When an arm of our spraying quadcopter is folded, a swinging fork on its inner half holds it. I need the piece that carries this fork on the arm.

Datum: the arm's axis at the fork's station, x outward along the arm, y sideways, z up. The arm is an octagonal extrusion, 34 mm across flats, with an M4 thread in its top and its bottom flat at x = 0. On the finished arm both ends are closed by fittings, and your piece must still come off for repair. The fork pivots on an upright M4 screw at y = −41. Its two ears leave 14.1 mm between them, and the bridge behind them is 10.5 mm from the pivot. The fork must stop 46° outward from square to the arm, and swing freely the other way by 93°. On one arm a clamp begins at x = −7 and runs inward. On every arm the hinge's socket, 40 mm across flats, begins at x = 7 and runs outward.

Snapping the arm in pushes up to 120 N through the pivot. Outdoors, wet, farm chemicals. 4,000 a year.

Since both ends of the finished arm are closed, the piece has to come off sideways. I make it a C-shaped saddle, open toward +y, with 34.4 mm across flats inside and 2.8 mm walls. One M4 screw from above and one from below hold it. It is 13.6 mm long, which stays 0.2 mm clear of the clamp at x = −7 and of the hinge's socket at x = 7.

A 14 mm high lug reaches out to the pivot at y = −41 and fills the fork's ears with 0.1 mm to spare. A tooth on its outward side meets the fork's bridge at 46°, so the stop needs no extra piece. The tooth reaches out to x = 12, but passes the hinge's socket 17 mm to its side. The 120 N acts about 24 mm from the arm's flat, under 3 N·m, so the lug can be hollow: pockets from both sides leave flanges of about 3 mm and a 5.6 mm web with a window, and a 10 mm boss surrounds the pivot.

Saddle, lug and tooth in one piece at 4,000 a year suit die casting in A380. It draws along the arm, so the pockets need no slides. The three screw holes are drilled in a jig, then it is painted.

The model, in FreeCAD:

```python
"""Clip base."""

import math
import FreeCAD as App
import Part
from FreeCAD import Vector

DRAFT = 1
CORE_DRAFT = 0.6
CLEAR = {3: 3.4, 4: 4.5, 5: 5.5, 6: 6.2}  # clearance holes
INNER_AF = 34
SEAT_AF = INNER_AF + 0.4  # what takes the extrusion, which is supplied within 0.3
SOCKET_AF = 40
FOLD = 134
CLIP_Y = -41
CLIP_W = 14
CLIP_LUG = 7
CLIP_GAP = 10.5
CLIP_SWING = 180 - FOLD


def tan(degrees):
    return math.tan(math.radians(degrees))


def octagon(af):
    return [(af / 2 / math.cos(math.pi / 8) * math.cos(a), af / 2 / math.cos(math.pi / 8) * math.sin(a)) for a in (math.pi / 8 + k * math.pi / 4 for k in range(8))]


def outline(points):
    return Part.makePolygon(points + points[:1])


def oblong(w, h, r, x, y, inset=0):
    """A rounded rectangle across X, w along Y and h along Z, with its sides moved in by inset."""
    u, v = w / 2 - r, h / 2 - r
    r -= inset
    arcs = []
    for cy, cz, start in ((u, v, 0), (-u, v, 90), (-u, -v, 180), (u, -v, 270)):
        angles = [math.radians(start + turn) for turn in (0, 45, 90)]
        arcs.append([Vector(x, y + cy + r * math.cos(a), cz + r * math.sin(a)) for a in angles])
    edges = []
    for k, arc in enumerate(arcs):
        edges.append(Part.Arc(*arc).toShape())
        edges.append(Part.LineSegment(arc[2], arcs[(k + 1) % 4][0]).toShape())
    return Part.Wire(edges)


def saddle(x, inset=0):
    """The section of the saddle across X, with its sides moved in by inset."""
    outer_af, inner_af = SOCKET_AF - 2 * inset, SEAT_AF + 2 * inset
    mouth = 6.5 - inset
    points = [(mouth, outer_af / 2), *octagon(outer_af)[2:6], (mouth, -outer_af / 2)]
    points += [(mouth, -inner_af / 2), *reversed(octagon(inner_af)[2:6]), (mouth, inner_af / 2)]
    return outline([Vector(x, y, z) for y, z in points])


def make_clip_base():
    """A saddle on the inner arm, with a lug for the clip. A tooth on the lug stops the clip where it meets the folded arm."""
    root = -INNER_AF / 2 - 1
    swing = App.Rotation(Vector(0, 0, 1), CLIP_SWING)
    heel, tip = (swing.multVec(Vector(x, -CLIP_GAP, 0)) + Vector(0, CLIP_Y, 0) for x in (2.5, CLIP_W / 2 - 0.5))

    # the lug's plan, taller than the lug until its drafted sides are cut
    z = CLIP_LUG + 1
    arm = [(CLIP_W / 2 - 0.2, root), (-CLIP_W / 2 + 0.2, root), (-CLIP_W / 2 + 0.6, CLIP_Y), (CLIP_W / 2 - 0.6, CLIP_Y)]
    tooth = [(0, CLIP_Y - CLIP_W / 2 + 1), (heel.x, heel.y), (tip.x, tip.y), (tip.x, CLIP_Y + 1), (0, CLIP_Y + CLIP_W / 2)]
    arm, tooth = (Part.Face(outline([Vector(x, y, -z) for x, y in points])).extrude(Vector(0, 0, 2 * z)) for points in (arm, tooth))
    end = Part.makeCylinder(CLIP_W / 2 - 0.62, 2 * z, Vector(0, CLIP_Y, -z))
    lug = arm.multiFuse([end, tooth]).removeSplitter()

    side = CLIP_LUG - CLIP_W * tan(CORE_DRAFT)
    section = [(0, CLIP_LUG), (-CLIP_W, side), (-CLIP_W, -side), (0, -CLIP_LUG), (CLIP_W, -side), (CLIP_W, side)]
    lug = lug.common(Part.Face(outline([Vector(x, CLIP_Y - 40, z) for x, z in section])).extrude(Vector(0, 80, 0)))

    for s in (-1, 1):
        inset = (CLIP_W - 2.8) * tan(DRAFT)
        pocket = [oblong(30, 8, 1.5, s * CLIP_W, CLIP_Y + 5.5), oblong(30, 8, 1.5, s * 2.8, CLIP_Y + 5.5, inset)]
        lug = lug.cut(Part.makeLoft(pocket, True, True))
    window = [oblong(12, 6, 2, x, CLIP_Y + 12, -abs(x) * tan(DRAFT)) for x in (-4, 0, 4)]
    lug = lug.cut(Part.makeLoft(window, True, True))
    lug = lug.fuse(Part.makeCylinder(5, 10, Vector(0, CLIP_Y, -5))).removeSplitter()  # the wall round the pivot

    half = CLIP_W / 2 - 0.2
    base = Part.makeLoft([saddle(x, abs(x) * tan(CORE_DRAFT)) for x in (-half, 0, half)], True, True)
    base = base.fuse(lug).removeSplitter()

    holes = [Part.makeCylinder(4.2 / 2, 2 * CLIP_LUG + 2, Vector(0, CLIP_Y, -CLIP_LUG - 1))]
    for z in (1, -1):
        holes.append(Part.makeCylinder(CLEAR[4] / 2, 5, Vector(0, 0, z * (SOCKET_AF / 2 + 1)), Vector(0, 0, -z)))
    for hole in holes:
        base = base.cut(hole)
    return base.removeSplitter()


result = make_clip_base()
Part.show(result)
```
